A robot's arm hangs loosely between its shoulder and a sliding wrist, and the elbow just follows. This part is the upper arm's half of that hinge.

- Datum: elbow axis.
- Upper arm: a tube with a 22 mm bore, its end 58 mm from the axis. A 5 mm pin crosses it 15 mm inside that end, square to the elbow axis.
- Hinge: two ball bearings, 28 mm outside and 7 mm wide, inner rings 19.2 mm across. They're pressed in from opposite sides and must not touch each other.
- Forearm: a fork with a 20 mm gap, 27 mm deep from the axis. Its cheeks are rounded to 26 mm radius.
- Motion: bends from 21° to 38°, all day.
- Load: 15 N sideways at the wrist, 312 mm away.
- Visible, indoors.
- Yearly need: twenty.

Most of this part is round: a spigot, a collar and a ball end. I turn it from 6061-T6 bar, then mill two flats for the tongue and bore it across. Polishing suits the visible joint.

- The spigot is 21.7 mm in diameter and 30 mm long. It leaves 0.3 mm in the tube for glue, and the cross pin goes through its middle.
- The tongue is 16 mm thick: two bearings and a 2 mm shoulder between them. It leaves 2 mm on each side in the fork.
- The shoulder's bore is 25 mm. It stops the outer rings and stays clear of the inner ones. The seats are 0.02 mm under the bearing's size, for a light press.
- The end's radius of 23 mm clears the fork's floor by 4 mm. The flats reach 33 mm from the axis, 7 mm past the cheeks' swing.

The sideways load gives 15 × 0.312 = 4.7 N m. Beside the bearings' seats, 18 mm of metal remains next to the shoulder, but only 15 mm at the flats, as the outside is round. Taken as 15 × 16 mm throughout, that gives 4,700 / 640 = 7 MPa.

CAD program (CadQuery, mm):

```python
"""Elbow tongue. z = 0 is the spigot's free end; the elbow axis runs along x at z = 88."""

import math

import cadquery as cq

EDGE, LEAD_IN = 0.5, 0.3  # chamfers on turned edges, and on milled bores
BEARINGS = {6004: (20, 27, 42, 12), 6805: (25, 28.8, 37, 7), 6902: (15, 19.2, 28, 7)}  # bore, inner ring, outside, width
SEAT_PRESS = 0.02
ARM_TUBE, ARM_WALL, SPIGOT_L, CROSS_PIN = 30, 4, 30, 5
GLUE_PLAY = 0.3
ARM_SPIGOT = ARM_TUBE - 2 * ARM_WALL - GLUE_PLAY
TONGUE_T = 16
PIVOT_SEAT = 28 - SEAT_PRESS
PIVOT_LAND = 25
ELBOW_TONGUE = [(ARM_SPIGOT, SPIGOT_L), (46, 81)]
FLAT_REACH = 33

r = ELBOW_TONGUE[-1][0] / 2
top = sum(length for _, length in ELBOW_TONGUE)
pivot = top - r

# A turned body; its last step ends in a half ball.
tongue = (
    cq.Workplane("XZ")
    .moveTo(0, 0)
    .lineTo(ARM_SPIGOT / 2 - EDGE, 0)
    .lineTo(ARM_SPIGOT / 2, EDGE)
    .lineTo(ARM_SPIGOT / 2, SPIGOT_L)
    .lineTo(r - EDGE, SPIGOT_L)
    .lineTo(r, SPIGOT_L + EDGE)
    .lineTo(r, pivot)
    .threePointArc((r * math.sqrt(0.5), pivot + r * math.sqrt(0.5)), (0, top))
    .close()
    .revolve(360, (0, 0), (0, 1))
)

# two flats
flat_w = r + 1 - TONGUE_T / 2
flat = cq.Workplane("XY").box(flat_w, 2 * (r + 1), FLAT_REACH + r, centered=(False, True, False))
flat = flat.translate((TONGUE_T / 2, 0, pivot - FLAT_REACH))
tongue = tongue.cut(flat).cut(flat.mirror("YZ"))

# a pivot bore along x; land: the bore between two bearings
land = cq.Workplane("YZ", origin=(0, 0, pivot)).circle(PIVOT_LAND / 2).extrude(TONGUE_T / 2, both=True)
wide = TONGUE_T - 2 * BEARINGS[6902][3]
seat = (
    cq.Workplane("YZ", origin=(wide / 2, 0, pivot))
    .circle(PIVOT_SEAT / 2)
    .extrude(BEARINGS[6902][3])
)
tongue = tongue.cut(land).cut(seat).cut(seat.mirror("YZ"))

# a lead-in at each end
tongue = (
    tongue.edges("%CIRCLE")
    .filter(lambda e: abs(e.radius() - PIVOT_SEAT / 2) < 1e-3 and abs(abs(e.Center().x) - TONGUE_T / 2) < 1e-3)
    .chamfer(LEAD_IN)
)

# a pinned spigot
pin = cq.Workplane("XZ", origin=(0, 0, SPIGOT_L / 2)).circle(CROSS_PIN / 2).extrude(r, both=True)
tongue = tongue.cut(pin)

result = tongue
```
